- The body takes cutting oxygen, preheat oxygen and fuel from three hoses and delivers them, still separate, to a nozzle.
- Datum: its lower face; heights run upward.
- Nozzle: enters from below and seats on a cone of 30° included angle, 17 mm across at 10 mm. It takes fuel at 13.5 to 15.5 mm, preheat oxygen at 19 to 24 mm, and cutting oxygen at its top, 27 mm up.
- Nozzle nut: M22 × 1.5, 7.5 mm of thread.
- Hose stubs: three at the top, each with a 7.9 mm spigot 4.5 mm long, brazed in. Their union nuts are 14 mm across flats.
- Holder: a 30 mm split ring, 26 mm long, in which the body must slide.
- A spanner must hold the body while the nozzle is tightened.
- Oxygen 6 bar, fuel 0.5 bar; close to the flame.
- 3,000 a year.

Gas-tightness rests on the cone, so the cone and both gas rings are turned in one set-up. C360 cuts cleanly, drills deep without trouble and can be brazed. Starting from 32 mm hexagon bar leaves spanner flats on the top 13 mm.

Two rings are cut into the cone: fuel from 13 to 16 mm and preheat oxygen from 20 to 23 mm. Each faces the nozzle's own groove, so the nozzle can sit at any angle. Cutting oxygen comes down the middle.

The three stubs stand on a 24 mm circle, 20.8 mm apart. Their nuts measure 16.2 mm over the corners, so they clear each other. From each socket a 4 mm passage runs to its ring or to the centre. The fuel passage runs parallel to the axis and leaves 2 mm of wall outside and 1.5 mm to the oxygen ring.

The barrel is turned to 29.96 mm from 12.5 to 61 mm up, which gives the ring room to slide. The whole body is 74 mm long.

The model, in FreeCAD:

```python
"""Torch body."""

import math
import FreeCAD as App
import Part
from FreeCAD import Vector

TORCH_D = 30
TORCH_HEX = 32
TORCH_L = 74
TORCH_PORTS, TORCH_PORT_R = (180, 60, 300), 12  # cutting oxygen, preheat oxygen, fuel
Z = Vector(0, 0, 1)


def tan(degrees):
    return math.tan(math.radians(degrees))


def polar(radius, degrees, z=0):
    return Vector(radius * math.cos(math.radians(degrees)), radius * math.sin(math.radians(degrees)), z)


def hexagon(flats, z0, z1):
    corners = [polar(flats / 2 / math.cos(math.radians(30)), 60 * i, z0) for i in range(6)]
    return Part.Face(Part.makePolygon(corners + corners[:1])).extrude(Z * (z1 - z0))


def hole(at, along, d, depth, flat=False):
    """The cutter for one hole, with a drill point unless its floor is flat."""
    r = d / 2
    along = Vector(along).normalize()
    cutter = Part.makeCylinder(r, depth, at, along)
    if flat:
        return cutter
    return cutter.fuse(Part.makeCone(r, 0, r / tan(59), at + along * depth, along))


def turned(profile, flats):
    """A piece from hexagon bar."""
    points = [Vector(r, 0, z) for r, z in profile]
    piece = Part.Face(Part.makePolygon(points + points[:1])).revolve(Vector(0, 0, 0), Z, 360)
    heights = [z for _, z in profile]
    return piece.common(hexagon(flats, min(heights), max(heights)))


CONE_R, CONE_START, CONE_END = 8.5, 10, 28
FUEL_RING, OXYGEN_RING = (13, 16), (20, 23)


def cone(z):
    return CONE_R - (z - CONE_START) * tan(15), z


TORCH_RINGS = [(11, *FUEL_RING), (7.5, *OXYGEN_RING)]
TORCH_BODY = [(0, CONE_END), cone(CONE_END), cone(CONE_START), (CONE_R, 0), (10.1, 0), (11, 0.9),
              (11, 7.5), (9.9, 7.5), (9.9, 10), (12.5, 10), (TORCH_D / 2 - 0.02, 12.5),
              (TORCH_D / 2 - 0.02, TORCH_L - 13), (16, TORCH_L - 13), (18.6, TORCH_L - 11.5),
              (18.6, TORCH_L - 0.8), (17.3, TORCH_L), (0, TORCH_L)]
TORCH_CENTRE = hole(Vector(0, 0, CONE_END), Z, 4, 10)
TORCH_SOCKETS = [hole(polar(TORCH_PORT_R, a, TORCH_L), -Z, 8, 5, flat=True) for a in TORCH_PORTS]
PASSAGE_ENDS = [(0, CONE_END + 8), (7.8, OXYGEN_RING[1] - 1.5), (11, FUEL_RING[1] - 1.5)]  # the middle, the oxygen ring, the fuel ring
TORCH_PASSAGES = [hole(start, end - start, 4, (end - start).Length) for start, end in
                  ((polar(11, a, TORCH_L - 4.3), polar(r, a, z)) for a, (r, z) in zip(TORCH_PORTS, PASSAGE_ENDS))]

torch = turned(TORCH_BODY, TORCH_HEX).removeSplitter()
for floor, z0, z1 in TORCH_RINGS:
    torch = torch.cut(Part.makeCylinder(floor, z1 - z0, Vector(0, 0, z0)))
torch = torch.cut([TORCH_CENTRE, *TORCH_SOCKETS, *TORCH_PASSAGES])

result = torch.removeSplitter()
Part.show(result)
```
